- Carries the drive voltage, up to 300 V at very small current, from a circuit board through the plastic wall of a gas chamber to a piezo bender. No wires or solder inside the chamber.
- Depths run outward from the ledge on which the bender is clamped. The bender's flat contact pad covers the hole at depth 0.
- Wall: a recess of 3.4 mm diameter down to 1.3, then a 1.1 mm hole to 4.0. Neighbouring holes are 5.08 mm apart.
- Seal: an O-ring 1 × 1 mm on the recess floor.
- Board receptacle for a 1 mm pin: its funnel opens at 10.0, and it grips from 10.8 to 13.7. The board is plugged on last, and can be pulled off for service.
- The housing wall is at 15.
- Chamber: dry, clean gas, normally up to 7 bar; at 21 bar nothing may blow out. 5 to 50 °C.
- 80,000 a year.

One O-ring does two jobs here: it seals the wall and presses the pin onto the bender. The head is 3 mm across, so it covers the whole ring, and 0.5 mm thick. Flush with the ledge, it leaves 0.8 mm of the recess for the 1 mm cord, a 20% squeeze. Neighbouring heads stay 2.1 mm apart.

Gas can only push the head onto its seat. Even over its full face, 21 bar gives 7.1 mm² × 2.1 MPa = 15 N, and the head overlaps the hole by 0.95 mm all round.

The same push works against the contact. Within the ring's 2 mm mean diameter, 7 bar gives 3.1 mm² × 0.7 MPa = 2.2 N. A new ring of 70 Shore presses back with about 0.6 N per mm over its 6.3 mm, or 3.8 N, so the contact holds. Rubber slackens with age, so an aged ring must still be tried at 7 bar.

The pin is 13.5 mm long and tapers over the last 0.3 mm, so 2.4 mm of its 1 mm shank sits in the receptacle's grip. Its tapered tip finds the way in when the board is plugged on.

Turning from 3 mm bar would cut away 86% of the metal, so the pin is cold headed. The head holds as much metal as 4.5 mm of shank, too much to upset cleanly from 1 mm wire in one blow. Thicker wire is therefore extruded down for the shank first. Phosphor bronze forms well and conducts, and gold keeps the lightly pressed contact free of oxide.

CAD program (OpenSCAD, mm):

```openscad
// Contact pin. The O-ring under its head seals it, and presses it on the bender's contact pad

$fn = 96;

PIN_D = 1;
PIN_L = 13.5;
PIN_HEAD = [3, 0.5];

// Profile of (radius, place along the axis)
PIN_PROFILE = [[0, 0], [PIN_HEAD[0] / 2, 0], [PIN_HEAD[0] / 2, PIN_HEAD[1]], [PIN_D / 2, PIN_HEAD[1]],
               [PIN_D / 2, PIN_L - 0.3], [PIN_D / 2 - 0.1, PIN_L], [0, PIN_L]];

rotate_extrude()
    polygon(PIN_PROFILE);
```
